A yellow armour plate covers the top of a toy robot's left thigh and is the surface a child sees from above. Coordinates start at the hip's spread axis: x outward, y toward the knee, z up from the thigh's seam.

- The thigh's roof is at z = 11.5 from y = 21 on, and slopes down toward the hip from there, to z = 10.2 at y = 16.5. It has a 5 mm recess at (0, 16.5) with its floor at z = 7.7 and a 2.6 mm hole through that floor, reached from inside the thigh. A 2.4 mm hole goes through the roof at (−3, 27).
- The robot's pelvis and its turning waist lie inboard of the plate. The pelvis is the nearer, with its side at x = −9.5. Nothing may pass that.
- The knee guard above can be pressed down onto the plate by a hand.
- No visible fasteners and no sharp edges.
- Volume: 50,000 a year.

I mould the plate in yellow ABS as an open shell with 1.6 mm walls, drawn along z. Its colour cannot rub off under the guard. The raised tail at the knee end is hollowed from below to the same wall: solid, it would be about 3 mm thick, and would leave a sink mark on the face that shows.

The thigh's two holes settle the fixing. A 4.8 mm post goes down to z = 7.7 and takes a screw from inside the thigh, and a 2.2 mm peg at (−3, 27) stops the plate from turning. Nothing shows on top.

The inboard edge stays within x = −8.8, which leaves at least 0.7 mm to the pelvis. The top rises to z = 19.2 in facets with 0.7 mm edge blends. The blends go round the rim's outer edge too. Without them the plate would have a sharp edge: at the knee end a facet meets the rim at about 48°, over some 4 mm.

The rim lies on one sloping plane, lower outboard and toward the hip, so it covers the thigh's shoulder and still gives the mould a flat parting face. That face lies 0.65 mm above the rim, where the blend is widest, so that the core forms the blend's underside; in the rim's own plane, the blend would hold the plate in the cavity. The panel on the outboard flank is sunk 0.45 mm and runs out over the rim, because a border there would end in a feather edge.

CAD program (CadQuery, mm):

```python
"""Side armour left. Drawn as the right one, with x outward, and mirrored at the end: in the result, outward is -x."""

import math
import cadquery as cq

WALL = 1.6
DRAFT = 1
FINE_DRAFT = 0.5
LINE_W, LINE_DEPTH, PANEL_DEPTH = 0.5, 0.3, 0.45  # panel lines and sunk panels
EDGE_R = 0.7  # blends on the edges that a child holds
RIM_BLEND = 0.65  # height above the rim at which its blend is widest, and the mould parts; just under EDGE_R, so that the rim cuts the blends cleanly
PILOT_D = 1.9
BOSS_D = 4.8
PEG_D = 2.2
SEAT_FLOOR = 1.5
THIGH_H = 11.5
SIDE_ARMOUR = ([(-8.8, -1.5), (2.5, -9.2), (8, -6.6), (10.6, -3.3), (10.6, 1), (8.6, 18), (4.6, 24), (1, 32.5), (-5.5, 35), (-8.8, 30)], 19.2,
               [((-6, -3.3, 15.4), (2.5, -9, 10.2), (9.5, -6.7, 12)), ((-6, -3.3, 15.2), (7.5, -2.5, 14.6), (-1.5, 10, 18.8)), ((7.5, -2.5, 14.6), (6.5, 16.6, 15.6), (10.6, 0, 8)),
                ((7.5, -2.5, 14.6), (6.5, 16.6, 15.6), (0, 14, 19)), ((1.5, 22, 18.4), (5, 22.5, 14.2), (-4, 30, 18.8)), ((-8.8, 0, 15), (-8.8, 30, 18), (-6.5, 30, 19.2)),
                ((0, 28, 19.2), (1, 28, 19.2), (0, 35, 17.6))])
SIDE_ARMOUR_RIM = ((0, 0, 10.1), (0.22, -0.16, 1))  # a point on the rim's plane, and its normal
SIDE_PANEL = [(8, -2.4), (11.4, -0.8), (11.4, 24.6), (5.6, 20.8), (3.9, 21.3), (1.6, 20.4), (1, 7.4), (5.6, 3.7)]  # it runs out over the rim
SIDE_TAIL = ([(-6, 21), (3.6, 22), (3.8, 29), (1, 32.2), (-6, 32.2)], 18.4, [((-1, 22, 18.4), (-1.6, 30, 18.4), (3.7, 27, 15.6))])
SIDE_LUG = ([(-8.7, -3), (-5.6, -3), (-5.6, 0.5), (-8.7, 0.5)], 14.4, [])
SIDE_LINE = [(-5.8, -1.5), (-4.8, 12), (-4.8, 31)]
ARMOUR_SCREW, ARMOUR_SEAT, ARMOUR_PEG = (0, 16.5), 6.2, (-3, 27)
FAR = 400


def mitre(u, v, distance):
    """The step to the left, at a corner between the ways u and v, that moves both sides by distance."""
    return cq.Vector(-u.y - v.y, u.x + v.x, 0) * (distance / (1 + u.dot(v)))


def outline(corners, inset, height):
    """The corners of an anticlockwise outline at a height, drawn in by inset."""
    points = [cq.Vector(x, y, height) for x, y in corners]
    ways = [(b - a).normalized() for a, b in zip(points, [*points[1:], points[0]])]
    return [point + mitre(ways[k - 1], ways[k], inset) for k, point in enumerate(points)]


def band(path, width):
    """The outline of a strip along a path."""
    points, left, right = [cq.Vector(x, y, 0) for x, y in path], [], []
    ways = [(b - a).normalized() for a, b in zip(points, points[1:])]
    for point, u, v in zip(points, [ways[0], *ways], [*ways, ways[-1]]):
        across = mitre(u, v, width / 2)
        left.append((point + across).toTuple()[:2])
        right.append((point - across).toTuple()[:2])
    return left + right[::-1]


def pulled(corners, start, end):
    """An outline extruded straight up between two heights."""
    return cq.Workplane("XY", origin=(0, 0, start)).polyline(corners).close().extrude(end - start)


def post(at, diameter, start, end, draft=FINE_DRAFT):
    """A round boss or hole of that diameter at its start."""
    length = end - start
    end_radius = diameter / 2 - length * math.tan(math.radians(draft))
    return cq.Workplane(obj=cq.Solid.makeCone(diameter / 2, end_radius, length, cq.Vector(*at, start), cq.Vector(0, 0, 1)))


def beyond(point, normal):
    """All that lies on the positive side of a plane."""
    return cq.Workplane(cq.Plane(origin=point, normal=normal)).box(2 * FAR, 2 * FAR, FAR, centered=(True, True, False))


def faceted(block, wall, start=0.0):
    """A drafted extrusion with facets, each cut through three points; with a wall, the room inside it."""
    corners, height, facets = block
    end = height - wall
    low = outline(corners, wall, start)
    high = outline(corners, wall + (end - start) * math.tan(math.radians(DRAFT)), end)
    sides = [[low[k - 1], low[k], high[k], high[k - 1]] for k in range(len(corners))]
    faces = [cq.Face.makeFromWires(cq.Wire.makePolygon(points, close=True)) for points in [low, high, *sides]]
    solid = cq.Workplane(obj=cq.Solid.makeSolid(cq.Shell.makeShell(faces)))
    for facet in facets:
        p, q, r = [cq.Vector(*point) for point in facet]
        normal = (q - p).cross(r - p).normalized()
        normal = normal * math.copysign(1, normal.z)
        solid = solid.cut(beyond(p - normal * wall, normal))
    return solid


def below_rim(height):
    """All that lies below a plane at that height over the rim."""
    return beyond(ARMOUR_RIM.origin + ARMOUR_RIM.zDir * height, ARMOUR_RIM.zDir * -1)


def blended(block, depth=0.0):
    """A faceted block, drawn in by depth, that ends at the armour's rim; all its outer edges are rounded, the rim's too."""
    core = faceted(block, depth + EDGE_R, -1).cut(below_rim(RIM_BLEND)).solids().val()
    skin = max(core.shell([], EDGE_R).Shells(), key=lambda shell: shell.Area())
    return cq.Workplane(obj=cq.Solid.makeSolid(skin)).cut(below_rim(0))


ARMOUR_RIM = cq.Plane(origin=SIDE_ARMOUR_RIM[0], normal=SIDE_ARMOUR_RIM[1])

top, foot = SIDE_ARMOUR[1], ARMOUR_SEAT + SEAT_FLOOR

armour = blended(SIDE_ARMOUR).union(blended(SIDE_TAIL)).union(blended(SIDE_LUG))

# sunk panel and line
panel = pulled(SIDE_PANEL, ARMOUR_SEAT, top + 1).cut(blended(SIDE_ARMOUR, PANEL_DEPTH))  # its edge at the rim is rounded too
line = pulled(band(SIDE_LINE, LINE_W), ARMOUR_SEAT, top + 1).cut(faceted(SIDE_ARMOUR, LINE_DEPTH))
armour = armour.cut(panel).cut(line)

# the room inside
for block in (SIDE_ARMOUR, SIDE_TAIL):
    armour = armour.cut(faceted(block, WALL))

# screw boss and peg
inside = [post(ARMOUR_SCREW, BOSS_D, foot, top, -FINE_DRAFT), post(ARMOUR_PEG, PEG_D, THIGH_H - WALL, top, -FINE_DRAFT)]
for feature in inside:
    armour = armour.union(feature.intersect(faceted(SIDE_ARMOUR, WALL / 2)))
armour = armour.cut(post(ARMOUR_SCREW, PILOT_D, foot, top - 3))

result = armour.mirror("YZ")
```
